Between a robot's turntable and its hollow column, this part must join two screw patterns that don't match, and pass nine leads up the swing axis, x = y = 0. The turntable has eight M12 threads at x = -68 and -42, y = ±68, x = 109, y = ±41 and x = 112.5, y = ±16, with 10 mm dowels at (0, ±95); the column has six M10 threads at (34, ±90), (66, ±90) and (66, ±50), 8 mm dowels at (48, ±70), and a sheet hood 228 mm wide inside whose back curves at a radius of 163 mm about x = -35. A sealed cable entry with a 32 mm bore stands on top, held by M5 screws at (0, ±37), and so does the end frame of a bellows, held by M4 screws at (-83, ±50). The hood's M5 screws enter from both sides at x = -56 and 34, 11 mm above the turntable's top. A blow on the swing's stop can pass about 9 kN m, and 300 are needed a year.

The two patterns overlap in plan, so I screw the column on from below and then the plate to the turntable from above. Both sets of heads must disappear. A 23 mm plate leaves 10 mm under each head and 13 mm of counterbore, enough for an M12 head.

It is S235 plate, cut to outline and milled on both faces. The outline follows the hood at 227.8 mm wide with a 162 mm back radius, so the hood's lower edge can be screwed to its flanks. The 40 mm centre hole passes the leads, and two M5 threads beside it hold the cable entry. Each dowel pair has one hole and one slot.

The eight M12 screws hold roughly 8.5 kN m by friction, and their dowels take the rest. The six M10, at 50 kN each, hold about 3.5, so in a full blow the column's dowels must take 5.5 kN m: the weak point of this joint. They stand 140 mm apart, so each gets 39 kN. On 8 mm that would be 780 MPa in shear, far more than a soft steel dowel stands: they would shear and the column would slip. So I make this hole and slot 16 mm wide and 13 mm deep, for dowels 16 mm thick and 24 mm long, which brings the shear down to about 195 MPa. I ask the column's designer to open the two dowel holes in its lower end to match, to 16 mm and 13 mm deep.

CAD program (CadQuery, mm):

```python
"""Column plate."""

import math
import cadquery as cq

PITCH = {4: 0.7, 5: 0.8}  # ISO 261
CLEARANCE = {6: 6.6, 10: 11, 12: 13.5}  # ISO 273, medium
COUNTERBORE = {10: 17.5, 12: 20}
DRILL_POINT = 0.3  # of the diameter, at 118 degrees
LEAD_IN = 0.5
SLOT_PLAY = 1  # a dowel's slot is so much longer than it is wide
FIXTURE_SINK = (13, 5)
UP = (0, 0, 1)
DOWN = (0, 0, -1)
FOOT_H = 34
PEDESTAL_H = 351
SHEET = 2
CASE_Z = FOOT_H + PEDESTAL_H
CASE_TOP = 46
RV_RISE = 47
RV_Z = CASE_Z + CASE_TOP
TUBE_D = 40
ENTRY_Y = 37
TABLE_Z = RV_Z + RV_RISE
TABLE_T = 22
PLATE_Z = TABLE_Z + TABLE_T
PLATE_T, PLATE_FRONT = 23, -91
HOOD_HALF = 116
HOOD_BACK_R = 165
HOOD_BACK_X = -35
HOOD_SCREW_X = (-56, 34)
HOOD_SCREW_Z = 511
COLUMN_SCREWS = [(x, s * y) for x, y in ((34, 90), (66, 90), (66, 50)) for s in (1, -1)]
COLUMN_PINS = [(48, 70), (48, -70)]
PLATE_SCREWS = [(x, s * y) for x, y in ((-68, 68), (-42, 68), (109, 41), (112.5, 16)) for s in (1, -1)]
PLATE_PINS = [(0, 95), (0, -95)]
BELLOWS_SCREW_X = -83
BELLOWS_SCREW_Y = 50


def drilled(d, depth):
    """A blind hole's profile of (radius, depth), with the drill's point."""
    return [(0, 0), (d / 2, 0), (d / 2, depth), (0, depth + DRILL_POINT * d)]


def reamed(d, depth, spare=1.5):
    pilot = d - 0.2
    return [(0, 0), (d / 2 + LEAD_IN, 0), (d / 2, LEAD_IN), (d / 2, depth),
            (pilot / 2, depth), (pilot / 2, depth + spare), (0, depth + spare + DRILL_POINT * pilot)]


def tapped(d, depth, spare_turns=3):
    pilot, end = d - PITCH[d], depth + spare_turns * PITCH[d]
    return [(0, 0), (d / 2, 0), (d / 2, depth), (pilot / 2, depth), (pilot / 2, end), (0, end + DRILL_POINT * pilot)]


def seat(d, depth, lead=LEAD_IN):
    """A bore with a lead-in at its mouth."""
    return [(0, 0), (d / 2 + lead, 0), (d / 2, lead), (d / 2, depth), (0, depth)]


def at_z(points, z):
    return [(x, y, z) for x, y in points]


def cut_holes(body, profile, at, way=DOWN):
    """Cuts the revolved profile at each point, along way."""
    tool = cq.Workplane("XZ").polyline(profile).close().revolve(360, (0, 0, 0), (0, 1, 0)).val()
    for point in at:
        body = body.cut(cq.Workplane(obj=tool.moved(cq.Location(cq.Plane(point, None, way)))))
    return body


def cut_doweled(body, d, depth, pair, way=DOWN):
    """For two dowels that stand in the other piece: a hole and a slot that points at it."""
    body = cut_holes(body, reamed(d, depth), pair[:1], way)
    slot = cq.Workplane("XY", origin=pair[1]).slot2D(d + SLOT_PLAY, d, 90).extrude(depth * way[2])
    return cut_holes(body.cut(slot), drilled(d - 0.5, depth), pair[1:], way)


PLATE_HALF = HOOD_HALF - SHEET - 0.1
PLATE_BACK_R = HOOD_BACK_R - SHEET - 1
PLATE_CORNER = 3
BELLOWS_SCREWS = [(BELLOWS_SCREW_X, s * BELLOWS_SCREW_Y) for s in (1, -1)]
PLATE_GRIP, ENTRY_SCREWS = 10, [(0, ENTRY_Y), (0, -ENTRY_Y)]
PLATE_FIXTURE = [(x, s * y) for x, y in ((-20, 50), (86, 72)) for s in (1, -1)]

top = cq.Workplane("XY", origin=(0, 0, PLATE_T))
bottom = cq.Workplane(cq.Plane((0, 0, 0), (1, 0, 0), DOWN))

# A square front and a curved back
back_x = HOOD_BACK_X + math.sqrt(PLATE_BACK_R ** 2 - PLATE_HALF ** 2)
plate = (
    cq.Workplane("XY")
    .moveTo(back_x, PLATE_HALF)
    .lineTo(PLATE_FRONT, PLATE_HALF)
    .lineTo(PLATE_FRONT, -PLATE_HALF)
    .lineTo(back_x, -PLATE_HALF)
    .threePointArc((HOOD_BACK_X + PLATE_BACK_R, 0), (back_x, PLATE_HALF))
    .close()
    .extrude(PLATE_T)
    .edges("|Z")
    .fillet(PLATE_CORNER)
)
plate = cut_holes(plate, seat(TUBE_D, PLATE_T), [(0, 0, PLATE_T)])

plate = (
    plate.copyWorkplane(top)
    .pushPoints(PLATE_SCREWS)
    .cboreHole(CLEARANCE[12], COUNTERBORE[12], PLATE_T - PLATE_GRIP)
    .copyWorkplane(bottom)
    .pushPoints(COLUMN_SCREWS)
    .cboreHole(CLEARANCE[10], COUNTERBORE[10], PLATE_T - PLATE_GRIP)
)
plate = cut_holes(plate, tapped(4, 10), at_z(BELLOWS_SCREWS, PLATE_T))
plate = cut_holes(plate, tapped(5, 10), at_z(ENTRY_SCREWS, PLATE_T))
plate = cut_doweled(plate, 16, 13, at_z(COLUMN_PINS, PLATE_T))  # in a blow on the swing's stop each of these dowels takes 39 kN
plate = cut_doweled(plate, 10, 13, at_z(PLATE_PINS, 0), UP)
for s in (1, -1):
    hood_screws = [(x, s * PLATE_HALF, HOOD_SCREW_Z - PLATE_Z) for x in HOOD_SCREW_X]
    plate = cut_holes(plate, tapped(5, 10), hood_screws, (0, -s, 0))

# For the screws that hold the piece on the mill's plate; a sink at each end takes their heads below a face that is milled
plate = plate.copyWorkplane(top).pushPoints(PLATE_FIXTURE).hole(CLEARANCE[6])
plate = cut_holes(plate, drilled(*FIXTURE_SINK), at_z(PLATE_FIXTURE, 0), UP)
plate = cut_holes(plate, drilled(*FIXTURE_SINK), at_z(PLATE_FIXTURE, PLATE_T))

result = plate
```
